Behind the auger of an underwater dredger we need a trough that keeps silt moving to the middle, and lets the pump draw slurry through without taking stones it cannot pass (38 mm).

All sizes are from the auger's axis. The two flights are 200 mm across and span 63 to 229 mm on each side of the middle. Between them sits a gearbox, with a fitting on its back that reaches 97 mm from the axis. The hood's end plates are 572 mm apart inside. Its back is a 108 mm inside radius centred 73 mm behind the axis, running into flanks that flare 15° toward the front; the trough must close against those flanks. The pump draws 60 m³/h from the space behind. Sand and stones scrape the surface all day. Thirty a year.

The trough follows the flights at 104 mm radius, 4 mm behind their edge, and so also clears the gearbox's fitting. It is 4 mm S355, laser cut flat with all its holes and then rolled.

The arc covers 33° above and below the axis. From there two straight legs, about 69 mm long, run on to the hood's flanks. They stay flat in rolling.

Behind each flight are twelve holes of 36 × 20 mm, in three columns and four rows with 6 mm bars. They lie 70 to 190 mm from the middle, inside the flight's span, so an edge wipes every hole once a turn. The middle stays blank, where nothing would clean it.

The open area is 24 × 36 × 20 = 17,280 mm², which gives 0.96 m/s at 60 m³/h. Both sides of a hole are under 38 mm, though a long, thin stone could still pass end-on.

The part in FreeCAD (millimetres):

```python
"""Hood liner. Rolled about the auger's axis, z. A flight's edge passes every hole of the suction grille once a turn, and carries what lodges there to the blank middle;
run backward, the auger throws it out."""

import FreeCAD as App
import Part
from FreeCAD import Vector
from math import cos, degrees, radians, sin

SIDES = (-1, 1)  # right, left
FIT_UP = 0.15  # gap round a piece that is let in and welded
CYLINDER_X = 258
ARM_GAP = 56
HOOD_HALF = CYLINDER_X + ARM_GAP / 2
HOOD_CENTRE = (-586, 165)
HOOD_R = 112
HOOD_FLARE = 15
SHELL_T = 4
LINER_R, LINER_ARC = 104, 33  # a trough 4 behind the flights, so many degrees above and below their axis
GRILLE, GRILLE_BAR, GRILLE_HOLES, GRILLE_X = (36, 20), 6, (3, 4), 130  # across and round: a field of holes, smaller than what the pump passes, behind each flight
AUGER = (-659, HOOD_CENTRE[1])


def polar(r, angle, centre=Vector(0, 0, 0)):
    return centre + Vector(r * cos(radians(angle)), r * sin(radians(angle)), 0)


LINER_OUT, LINER_MEETS = LINER_R + SHELL_T, radians(90 - HOOD_FLARE - LINER_ARC)
LINER_LEG = (HOOD_R - SHELL_T - FIT_UP + (HOOD_CENTRE[0] - AUGER[0]) * sin(radians(HOOD_FLARE)) - LINER_OUT * cos(LINER_MEETS)) / sin(LINER_MEETS)
GRILLE_COLUMNS, GRILLE_ROWS = ([(k - (count - 1) / 2) * (size + GRILLE_BAR) for k in range(count)] for size, count in zip(GRILLE, GRILLE_HOLES))
GRILLE_XS = [s * GRILLE_X + step for s in SIDES for step in GRILLE_COLUMNS]


def liner_face(r):
    """The ends of the arc and of the straight legs, which run on to the hood's flanks."""
    return [[polar(r, s * LINER_ARC), polar(LINER_LEG, s * (LINER_ARC + 90), polar(r, s * LINER_ARC))] for s in SIDES]


(inner_low, inner_high), (outer_low, outer_high) = liner_face(LINER_R), liner_face(LINER_OUT)
edges = [
    Part.Arc(inner_low[0], polar(LINER_R, 0), inner_high[0]).toShape(),
    *Part.makePolygon([*inner_high, *reversed(outer_high)]).Edges,
    Part.Arc(outer_high[0], polar(LINER_OUT, 0), outer_low[0]).toShape(),
    *Part.makePolygon([*outer_low, *reversed(inner_low)]).Edges,
]
profile = Part.Face(Part.Wire(edges))
half = HOOD_HALF - FIT_UP
profile.translate(Vector(0, 0, -half))
liner = profile.extrude(Vector(0, 0, 2 * half))

holes = []
for z in GRILLE_XS:
    for along in GRILLE_ROWS:
        corners = [polar(2 * LINER_R, degrees((along + s * GRILLE[1] / 2) / (LINER_R + SHELL_T / 2))) for s in SIDES]
        wedge = Part.Face(Part.makePolygon([Vector(0, 0, 0), *corners, Vector(0, 0, 0)]))
        wedge.translate(Vector(0, 0, z - GRILLE[0] / 2))
        holes.append(wedge.extrude(Vector(0, 0, GRILLE[0])))

result = liner.cut(holes)
Part.show(result)
```
